We need the piece that passes a bench machine's weight from its floor to a levelling foot. There are four on each machine, 600 a year.

Heights are from the bench. The floor is 3 mm sheet of stainless steel 304 with its underside at 70 mm. The bought foot has an upright M12 stem, threaded from 29 to 66 mm. A nut on it, 10.8 mm high and 18 mm across flats, carries the load and sets the level. The stem must be held upright, and it may not press on the floor sheet.

Take 2 kN straight down on one foot, since the machine may rock on an uneven bench. The underside gets fat and washing water. Behind each rear foot a leg of the frame comes to 25 mm from the stem's axis, and reaches down to 55 mm. Nothing else stands within 28 mm of a stem's axis.

The boss has to give the nut a firm face and keep the stem upright. It is a plain ring turned from 304 bar, the floor's own steel, so it welds to the sheet and doesn't rust.

It is 28 mm high, which puts its lower face at 42 mm. The nut then fills 31.2 to 42 mm, with 2.2 mm of thread left below it. The upper 24 mm of the stem stands in the bore, and its end is 4 mm short of the floor.

A boss of 22 mm would be too short. The nut could go down 8 mm to set the level, and after 4 mm the stem would press on the floor sheet. With 28 mm, even with the nut right down, its top at 39.8 mm, the stem reaches 26.2 mm into the boss and stays 1.8 mm short of the floor. The price is that, from a floor at 70 mm, the nut can go down only 2.2 mm. So the machine is levelled mostly by raising its low feet: 6 mm up still leaves 18 mm of the stem in the bore.

The bore is a plain 12.3 mm. It needs no thread, because the nut carries the weight. An M12 stem can be 11.97 mm thick, and the 0.03 mm that a 12 mm bore would leave can vanish in turning or when the weld shrinks. The nut's chamfers leave it a ring from 13 to 16.6 mm across, 84 mm², so 2,000 N gives 24 MPa.

The outside is 25 mm, wider than the nut, and leaves a 6.35 mm wall. Small chamfers of 0.5 mm break both outer edges.

CAD program (build123d, mm):

```python
"""Foot boss. z = 0 is its lower face, 42 mm above the bench."""

import math
from build123d import *

BASE_BOTTOM = 70
FOOT_BOSS_Z = 42  # keeps the stem off the floor sheet, even with the nut right down


def outline(*corners):
    """A closed sketch. A third number rounds a corner or, if negative, chamfers it."""
    if sum(a[0] * b[1] - a[1] * b[0] for a, b in zip(corners, corners[1:] + corners[:1])) < 0:
        corners = corners[::-1]
    points, spans = [Vector(c[0], c[1]) for c in corners], []
    for k, (p, corner) in enumerate(zip(points, corners)):
        size = corner[2] if len(corner) > 2 else 0
        back, on = (points[k - 1] - p).normalized(), (points[(k + 1) % len(points)] - p).normalized()
        half = math.radians(back.get_angle(on)) / 2
        reach = size / math.tan(half) if size > 0 else -size
        crown = p + (back + on).normalized() * (size / math.sin(half) - size) if size > 0 else None
        spans.append((p + back * reach, crown, p + on * reach))
    edges = []
    for (a, crown, b), after in zip(spans, spans[1:] + spans[:1]):
        if crown is not None:
            edges.append(Edge.make_three_point_arc(a, crown, b))
        edges += [Edge.make_line(p, q) for p, q in ((a, b if crown is None else a), (b, after[0])) if (p - q).length > 1e-5]
    return Face(Wire(edges))


def lathed(*corners):
    """Half a section, as (radius, height), to be revolved about Z."""
    return Plane.XZ * outline(*corners)


with BuildPart() as boss:
    revolve(lathed((6.15, 0), (12.5, 0, -0.5), (12.5, BASE_BOTTOM - FOOT_BOSS_Z, -0.5), (6.15, BASE_BOTTOM - FOOT_BOSS_Z)), Axis.Z)

result = boss.part
```
